Wet fingers slip on the glossy shell of our window cleaning robot when they reach under its knob. Give them a non-slip patch on each side, 100,000 a year in all; the two sides are alike when turned half round. Measure from the fan's axis, heights from the pane. The shell's flat deck, at z 62, rises into a round neck of 33 mm radius. Between them lies a 25° slope, which would meet the deck at radius 45.3 and the neck at z 67.4; the corners are rounded by 22 mm at the deck and 10 mm at the neck. Outwards, the deck ends 45.3 mm from the axis at mid-length, along a hollow edge of about 479 mm radius. The shell will be recessed to suit your patch. The hand lifts 11 N; expect sun and spray.

What helps wet fingers is a soft surface that follows the shell, so the patch is a skin of constant section over the neck's foot. EPDM stands sun and water, and pressing it between shaped halves gives the double curve without strain; a flat sheet would try to spring off.

The skin is 1.2 mm thick. Half of that sits in the shell's recess, which protects the inner edge and the two ends from being peeled and gives the adhesive a bed; the other 0.6 mm stands proud, where a finger feels it. The outer edge has no such guard: the 0.2 mm of deck beyond it is too thin for a wall, so the recess must run out over the deck's edge, and the patch is bare there over its full 1.2 mm. Only the adhesive keeps fingers from peeling this edge, so it must be spread right up to it.

In plan it is about 57 mm long, enough for three fingers side by side. The inner edge is an arc of 36.5 mm radius, clear of the steep neck. The outer edge follows the deck's hollow edge, 0.2 mm inside it. So the patch is under 9 mm wide in the middle and widens towards its ends, which splay by 6° a side.

The part in build123d (millimetres):

```python
"""Grip."""

import math
from build123d import *

PAD_Y = 74
LOBE_R = 68.5
WAIST = 63.3  # half width
WAIST_R = (PAD_Y**2 + WAIST**2 - LOBE_R**2) / (2 * (LOBE_R - WAIST))
DRAFT = 0.6  # on ribs and bosses
BASE_Z = 15  # underside of the base
DECK = 62
NECK_TOP = 88
TOP = 100
DECK_EDGE = (18, DECK)
FOOT_R, FOOT_ROUND = 45.3, 22  # the neck's foot leaves the deck here
THROAT_R, THROAT_Z, THROAT_ROUND = 33.7, 67.4, 10
NECK_R = 33
GRIP_LENGTH, GRIP_TAPER = 56.6, 6
GRIP_INNER_R, GRIP_SUNK, GRIP_PROUD = 36.5, 0.6, 0.6


def outline(corners, plane=Plane.XZ):
    """A closed outline; a corner's third number rounds it."""
    with BuildSketch() as sketch:
        with BuildLine():
            Polyline(*[corner[:2] for corner in corners], close=True)
        make_face()
        for x, y, *rounding in corners:
            if rounding:
                fillet(sketch.vertices().sort_by_distance((x, y, 0))[0], rounding[0])
    return plane * sketch.sketch


def turned(corners):
    with BuildPart() as part:
        revolve(outline(corners), Axis.Z)
    return part.part


def lean(height, angle=DRAFT):
    return abs(height) * math.tan(math.radians(angle))


def pin(d, mouth, end, lead_in=0.0):
    """A plain hole, with a lead-in at its mouth."""
    way = math.copysign(lead_in, end - mouth)
    rim = [(d / 2 + lead_in, mouth), (d / 2, mouth + way)] if lead_in else [(d / 2, mouth)]
    return turned([(0, mouth), *rim, (d / 2, end), (0, end)])


def foot(depth):
    """Deck, foot and neck as corners from the outside in, so far under the surface."""
    slope = math.atan2(THROAT_Z - DECK, FOOT_R - THROAT_R)
    return [
        (FOOT_R - depth * math.tan(slope / 2), DECK - depth, FOOT_ROUND + depth),
        (THROAT_R - depth, THROAT_Z - depth * math.tan(math.pi / 4 - slope / 2), THROAT_ROUND + depth),
        (NECK_R - depth, NECK_TOP - depth),
    ]


def under_deck(depth):
    reach = PAD_Y + LOBE_R + 5
    return turned([(0, BASE_Z), (reach, BASE_Z), (reach, DECK - depth), *foot(depth), (0, NECK_TOP - depth)])


def grip_patch(proud, edge, grow=0.0):
    """The skin of the neck's foot on the +x side, out to edge."""
    inner, outer = (GRIP_LENGTH / 2 + grow + way * lean(run, GRIP_TAPER) for way, run in ((-1, WAIST - DECK_EDGE[0]), (1, DECK_EDGE[0])))
    with BuildPart() as part:
        add(under_deck(-proud))
        add(under_deck(GRIP_SUNK), mode=Mode.SUBTRACT)
        extrude(outline([(0, -inner), (WAIST, -outer), (WAIST, outer), (0, inner)], Plane.XY), TOP, dir=(0, 0, 1), mode=Mode.INTERSECT)
        add(pin(2 * (GRIP_INNER_R - grow), DECK - 3, TOP), mode=Mode.SUBTRACT)
        with Locations((WAIST + WAIST_R, 0)):
            add(pin(2 * (WAIST_R + WAIST - edge), DECK - 3, TOP), mode=Mode.SUBTRACT)
    return part.part


with BuildPart() as grip:
    add(grip_patch(GRIP_PROUD, WAIST - DECK_EDGE[0] - 0.2))

result = grip.part
```
